The last and most heavily loaded wheel of a gearbox sits on the output shaft. Positions are in mm along that shaft from the gearbox's middle plane.

The shaft is 70 in diameter, with a shoulder at 5 and a key 20 x 12 x 56 standing 4.5 proud. A spacer ring, 82 outside, bears on the wheel at -58. The pinion has 15 teeth, module 2.5, helix 15° right-hand and profile shift +0.3, on centres of 110, toothed from -48 to 20. We want 70 teeth.

A bevel wheel turns on the pinion's shaft from 13 upwards; its radius is 60 at 18. The wheel has to enter the housing through an opening 92 x 192.

Design torque is 900 N m in both directions at 40 rpm, partly dipped in oil. Volume: 1,500 a year.

At 900 N m the teeth carry 9.9 kN, and contact stress is around 1,140 MPa. That calls for a hard case, so the wheel is 20MnCr5: turned, broached, hobbed, case hardened, and ground in bore and flanks.

The teeth are 50 mm wide, from -45 to 5 mm, and 184.7 mm over the tips. The wheel passes the 192 mm opening with 7 mm to spare.

The key needs more length than the teeth give, so a hub 104 mm in diameter extends to -58 mm. It can only stand on that side: towards the bevel wheel it would end at 18 mm, where 52 + 60 mm exceeds the 110 mm between the shafts. Key pressure is 25.7 kN on 162 mm², about 160 MPa before the press fit takes its share.

The hub keeps nearly 11 mm of metal at the keyway's corners. A 3 mm radius joins it to the solid web.

The part in CadQuery (millimetres):

```python
"""Final wheel."""

from math import acos, atan, cos, degrees, pi, radians, sin, tan
import cadquery as cq

PRESSURE_ANGLE = 20
HOB_TIP = [(-1, 1), (-0.75, 0.25), (0, 0), (0.75, 0.25), (1, 1)]  # shape of the root: across the gap, up the fillet
FINAL_CENTRES = 110
FINAL_MODULE = 2.5
FINAL_PINION_TEETH = 15
FINAL_WHEEL_TEETH = 70
FINAL_WHEEL_SHIFT = -0.3
FINAL_WHEEL_HELIX = -degrees(acos(FINAL_MODULE * (FINAL_PINION_TEETH + FINAL_WHEEL_TEETH) / 2 / FINAL_CENTRES))
FINAL_BACKLASH = 0.28
FINAL_KEY_WIDTH = 20
FINAL_KEY_IN_HUB = 4.9
EDGE = 1
FINAL_FACE = (-45, 5)
FINAL_HUB_Z = -58
FINAL_HUB_D = 104
FINAL_SEAT_D = 70


def bore(d, z0, z1):
    """A hub's bore with both chamfers, from z1 back to z0."""
    outline = [(0, z1), (d / 2 + EDGE, z1), (d / 2, z1 - EDGE), (d / 2, z0 + EDGE), (d / 2 + EDGE, z0), (0, z0)]
    return cq.Workplane("XZ").polyline(outline).close().revolve(360, (0, 0), (0, 1))


def keyway(width, in_hub, d, z0, z1):
    return cq.Workplane("XY", origin=(0, 0, z0)).box(d / 2 + in_hub, width, z1 - z0, centered=(False, True, False))


def polar(r, angle):
    return r * cos(angle), r * sin(angle)


def helical_teeth(m, teeth, shift, helix, backlash, z0, z1, middle):
    """A toothed disc from z0 to z1; at z = middle a tooth points along +x."""
    r, normal = m * teeth / 2 / cos(radians(helix)), radians(PRESSURE_ANGLE)
    thinned = backlash / 2  # each tooth is thinned by half the backlash
    across = atan(tan(normal) / cos(radians(helix)))
    tip_diameter = round(2 * (r + m * (1 + shift)), 1)
    base, root, tip = r * cos(across), r - m * (1.25 - shift), tip_diameter / 2
    foot, pitch, twist = max(base, root + 0.4 * m), 2 * pi / teeth, tan(radians(helix)) / r
    involute = lambda angle: tan(angle) - angle
    half = lambda at: (pi / 2 + 2 * shift * tan(normal) - thinned / m) / teeth + involute(across) - involute(acos(base / at))
    radii = [foot + (tip - foot) * (k / 4) ** 1.5 for k in range(5)]
    section = cq.Workplane("XY", origin=(0, 0, z0))
    for k in range(teeth):
        turn = k * pitch + twist * (z0 - middle)
        rising, falling = ([polar(at, turn + side * half(at)) for at in radii] for side in (-1, 1))
        gap = [polar(root + up * (foot - root), turn + pitch / 2 + side * (pitch / 2 - half(foot))) for side, up in HOB_TIP]
        section = (
            section.spline(rising)
            .threePointArc(polar(tip, turn), falling[-1])
            .spline(falling[::-1])
            .spline(gap)
        )
    return section.close().twistExtrude(z1 - z0, degrees(twist * (z1 - z0)), combine=False)


def hub(d, z0, z1, radius):
    """A hub from z0, rounded into the disc at z1 and running on inside it to z = 0."""
    return (
        cq.Workplane("XZ")
        .moveTo(0, z0)
        .lineTo(d / 2 - EDGE, z0)
        .lineTo(d / 2, z0 + EDGE)
        .lineTo(d / 2, z1 - radius)
        .tangentArcPoint((d / 2 + radius, z1), relative=False)
        .lineTo(d / 2 + radius + 1, z1)
        .lineTo(d / 2, 0)
        .lineTo(0, 0)
        .close()
        .revolve(360, (0, 0), (0, 1))
    )


teeth = helical_teeth(
    FINAL_MODULE, FINAL_WHEEL_TEETH, FINAL_WHEEL_SHIFT, FINAL_WHEEL_HELIX, FINAL_BACKLASH, *FINAL_FACE, 0
)

result = (
    hub(FINAL_HUB_D, FINAL_HUB_Z, FINAL_FACE[0], 3)
    .union(teeth)
    .cut(bore(FINAL_SEAT_D, FINAL_HUB_Z, FINAL_FACE[1]))
    .cut(keyway(FINAL_KEY_WIDTH, FINAL_KEY_IN_HUB, FINAL_SEAT_D, FINAL_HUB_Z, FINAL_FACE[1]))
)
```
